Each driven wheel of a small toy car needs a shaft, so 400,000 a year. Positions are in mm outward from the car's middle plane.

The shaft turns in two greased plastic bores of 2.1 mm: a blind one from 3.8 to 9.3, and an open one from 16 to 21. Between them a plastic gear with a 1.9 mm bore is pressed on, from 13.6 to 15.85. Outside, a plastic wheel carrier with a 1.7 mm bore is pressed on from 21.15; its bore ends at 25.8. The gear goes on first, over the inner end. The part with the open bore is then slid over the outer end, and the carrier follows.

The wheel meets the floor at 23.1 and carries 15 N when a cat stands on the car. Torque is up to 11 mN·m. Hair and damp get in.

The order of assembly shapes this shaft. Its outer end must grip the wheel carrier, yet pass through a 2.1 mm bore first. So the shaft is 2 mm across over its bearings and steps down to 1.8 mm just beyond 21, and the crests of the outer knurl stay under 2 mm.

It is 21 mm long, from 4 to 25. Both ends are chamfered by 0.3 mm to enter the bores. Diamond knurls under the gear and the carrier pass on the torque without flats or keys.

At this volume it is cut from wire and headed, which forms the step without turning. The steel is 23MnB4, hardened to 35 HRC and nickel plated against damp. A cat's weight gives 15 N × 1.8 mm / 0.573 mm³ = 47 MPa at the step and 15 N × 4.6 mm / 0.785 mm³ = 88 MPa at the middle of the open bore, so it doesn't bend the shaft.

The model, in build123d:

```python
"""Output shaft; z runs outward from its inner end, which lies 4 from the car's middle plane. Hardened to 35 HRC, and diamond-knurled under the gear and the wheel carrier; the knurls aren't drawn. The outer knurl's crests stay under 2, so that they pass through the open bore."""

from build123d import *

lead_in = 0.3
journal_end = 21
shaft_d = 2
shaft_l = 21
shaft_y = 4
shaft_end_d = 1.8
shaft_step_l = 0.3


def turned(points):
    """A solid of revolution about z, from its (radius, z) corners."""
    with BuildPart() as part:
        with BuildSketch(Plane.XZ):
            Polygon(*points, align=None)
        revolve(axis=Axis.Z)
    return part.part


def shaft_profile():
    """(radius, z) of the output shaft, which steps down at the end of its journal."""
    r, end_r, step = shaft_d / 2, shaft_end_d / 2, journal_end - shaft_y
    return [(0, 0), (r - lead_in, 0), (r, lead_in), (r, step), (end_r, step + shaft_step_l), (end_r, shaft_l - lead_in), (end_r - lead_in, shaft_l), (0, shaft_l)]


with BuildPart() as shaft:
    add(turned(shaft_profile()))

result = shaft.part
```
